- Last gear of a toy's wheel drive, and one half of its slipping clutch.
- Datum: the clutch face, on the shaft's axis; positive is away from the clutch.
- Shaft: steel, 5.95 mm; the gear is free on it.
- Driving pinion: nylon, 12 teeth, module 0.8, 20 degrees, shift +0.25, centre distance 21.6 mm, from -1.5 to 6.5.
- Clutch dog: eight radial ridges between radii 8 and 12, 1 mm high, 3.2 wide at the root, with 45 degree flanks.
- A coil spring, 9 mm inside and 11 outside, pushes the gear onto the dog with 21 N. Its far end rests at 15.9.
- Another gear turns from 6.5 upward, reaching to 6.8 mm from the axis.
- The gear must lift 1 mm to slip.
- Torque 0.2 N m driving, 0.3 slipping; 45 rpm, greased.
- 40,000 a year.

The centre distance settles the teeth: 2 × 21.6 / 0.8 = 54, less the pinion's 12, leaves 42, with a shift of -0.25 to match. Acetal slides well on steel and pairs well with a nylon pinion.

At slip the tooth force is 0.3 / 0.0168 = 18 N. The negative shift and the backlash thin the tooth's root to 1.45 mm, which lowers the form factor from a standard tooth's 0.39 to 0.28. A 4.5 mm face then sees about 18 / (4.5 × 0.8 × 0.28) = 18 MPa. That width also stays under the neighbouring gear when the clutch lifts.

Eight grooves, 1.08 mm deep, are moulded straight into the flat face, so the gear needs no separate clutch plate. The web is 2.6 mm thick, which leaves 1.5 mm behind each groove. The other side is recessed inside the rim to even out the walls, and the spring sits on the web there. An 8.6 mm hub centres the spring and runs on to 7.5 mm, which gives the 6.15 mm bore enough length to keep the gear square.

CAD program (build123d, mm):

```python
"""Output gear. Free on the axle; z = 0 is its clutch face."""

import math
from build123d import *

DRAFT = 1.0  # degrees
RIB_DRAFT = 0.6  # degrees, on ribs, bosses and bores
PLAY = 0.15
OUTPUT_TEETH = 42
OUTPUT_MODULE = 0.8
SHIFT = 0.25
ADDENDUM = 0.9
BACKLASH = 0.1
CASE_BUSH = (6, 10, 6, 14)
CLUTCH_R = (8, 12)
CLUTCH_TEETH = 8
CLUTCH_TOOTH = 1.0
OUTPUT_W, OUTPUT_WEB, OUTPUT_HUB = 4.5, 2.6, (8.6, 7.5)


def slope(degrees):
    return math.tan(math.radians(degrees))


class Post(BasePartObject):
    """A boss, pin or hole along Z: d across at z0, and wider by the draft toward z1."""

    def __init__(self, d, z0, z1, draft=RIB_DRAFT, mode=Mode.ADD):
        high, plane = abs(z1 - z0), Plane((0, 0, z0), x_dir=(1, 0, 0), z_dir=(0, 0, z1 - z0))
        super().__init__(Solid.make_cone(d / 2, d / 2 + high * slope(draft), high, plane) if draft else Solid.make_cylinder(d / 2, high, plane), mode=mode)


def gear_outline(teeth, module, shift):
    """Involute teeth of 20 degrees. A pinion (shift > 0) has a tooth on Y, a wheel a gap."""
    pressure, pitch = math.radians(20), module * teeth / 2
    base, root, tip = pitch * math.cos(pressure), pitch - module * (1.25 - shift), pitch + module * (ADDENDUM + shift)
    involute = lambda a: math.tan(a) - a
    half = lambda r: (math.pi / 2 + 2 * shift * math.tan(pressure) - BACKLASH / 2 / module) / teeth + involute(pressure) - involute(math.acos(min(base / r, 1)))
    start = max(base, root)
    flank = [start, start + 0.4 * (tip - start), tip]
    edges = []
    for k in range(teeth):
        at = lambda r, side, step=0: Vector(0, r).rotate(Axis.Z, (k + step + (shift < 0) / 2) * 360 / teeth + side * math.degrees(half(r)))
        edges += [Edge.make_three_point_arc(*(at(r, side) for r in flank)) for side in (-1, 1)]
        edges += [Edge.make_line(at(tip, -1), at(tip, 1)), Edge.make_line(at(root, 1), at(root, -1, 1))]
        if root < base:
            edges += [Edge.make_line(at(root, side), at(base, side)) for side in (-1, 1)]
    return Face(Wire.combine(edges)[0])


def toothed(teeth, module, shift, z0, z1):
    return Solid.extrude(Pos(0, 0, z0) * gear_outline(teeth, module, shift), (0, 0, z1 - z0))


def clutch_teeth(more):
    """Radial ridges on z = 0 with flanks of 45 degrees."""
    near, far = CLUTCH_R
    with BuildPart() as teeth:
        for k in range(CLUTCH_TEETH):
            with BuildSketch(Plane.YZ.rotated((0, 0, 360 * k / CLUTCH_TEETH)).offset(near - 2 * more)):
                Trapezoid(2 * CLUTCH_TOOTH + 1.2 + 2 * more, CLUTCH_TOOTH + 2 * more, 45, align=(Align.CENTER, Align.MIN))
            extrude(amount=far - near + 4 * more)
    return teeth.part


rim, (hub, hub_top) = OUTPUT_MODULE * OUTPUT_TEETH / 2 - 3.6, OUTPUT_HUB
with BuildPart() as gear:
    add(toothed(OUTPUT_TEETH, OUTPUT_MODULE, -SHIFT, 0, OUTPUT_W))
    Post(2 * rim, OUTPUT_WEB, OUTPUT_W, 3, mode=Mode.SUBTRACT)
    Post(hub, OUTPUT_WEB, hub_top, -DRAFT)
    Post(CASE_BUSH[0] + PLAY, 0, hub_top, 0, mode=Mode.SUBTRACT)
    add(clutch_teeth(0.04), mode=Mode.SUBTRACT)

result = gear.part
```
